- Ties a shaft hub between the two cheeks of a welded bracket that tilts a glass pane.
- Datum: the hub's axis.
- The hub is 70 mm in diameter and is welded in.
- The cheeks' inner faces are 58 mm to either side. Their lower edges lie 34 mm below the axis.
- A 6 mm deck plate meets the rear face, its underside 40 mm above the axis.
- Radial load from the hub: about 13 kN, in a direction that changes as the pane tilts.
- Thrust from the hub along its axis, with the pane upright: about 10 kN, the weight of 800 kg of glass and some 200 kg of head.
- A floor with screw heads, 103 mm below the axis, swings past by 40° each way.
- Painted weldment, outdoors; 60 a year.

The hub hole decides the outline. At 70.3 mm it reaches 35 mm below the axis, while the cheeks end at 34 mm. A plate cut off level with the cheeks would be open at the bottom.

So the lower edge dips to 52 mm under the hub and slopes back up to meet the cheeks. The top edge is also at 52 mm, which leaves 17 mm of plate above and below the hole and covers the deck plate's joint. Beside the hole there are 23 mm. The farthest corner lies 78 mm from the axis, so it clears the screw heads at any angle.

The plate is 12 mm S355, laser-cut, tumbled and painted after welding. With 13 kN on the two 17 mm sections above and below the hole, the weakest, the stress is about 32 MPa. With the pane upright, the hub also pushes with 10 kN square to the plate. If only the 23 mm on each side of the hole carry this, as cantilevers 70 mm wide, they bend at about 68 MPa. Even added together that is 100 MPa, against a yield of 355 MPa. Strength is not the limit here.

CAD program (CadQuery, mm):

```python
"""Front bulkhead."""

import cadquery as cq

SWIVEL_Z = 543
WRIST_Z = 644
WELD_GAP = 0.3  # a boss in its cut hole
CHEEK_T, CHEEK_OUT = 10, 68
CHEEK_IN = CHEEK_OUT - CHEEK_T
WRIST_BOTTOM = -135
BULKHEAD_T = 12
BULKHEAD_H = 100
FRONT_HUB_D = 70

hub_d = FRONT_HUB_D

rise, low = BULKHEAD_H / 2, WRIST_Z + WRIST_BOTTOM - SWIVEL_Z

part = (
    cq.Workplane("XY")
    .polyline([
        (-CHEEK_IN, low),
        (-30, -rise - 2),
        (30, -rise - 2),
        (CHEEK_IN, low),
        (CHEEK_IN, rise + 2),
        (-CHEEK_IN, rise + 2),
    ])
    .close()
    .extrude(BULKHEAD_T)
    .edges("|Z")
    .edges("<Y")
    .fillet(15)
    .faces(">Z")
    .workplane(origin=(0, 0, 0))
    .hole(hub_d + WELD_GAP)
)

result = part
```
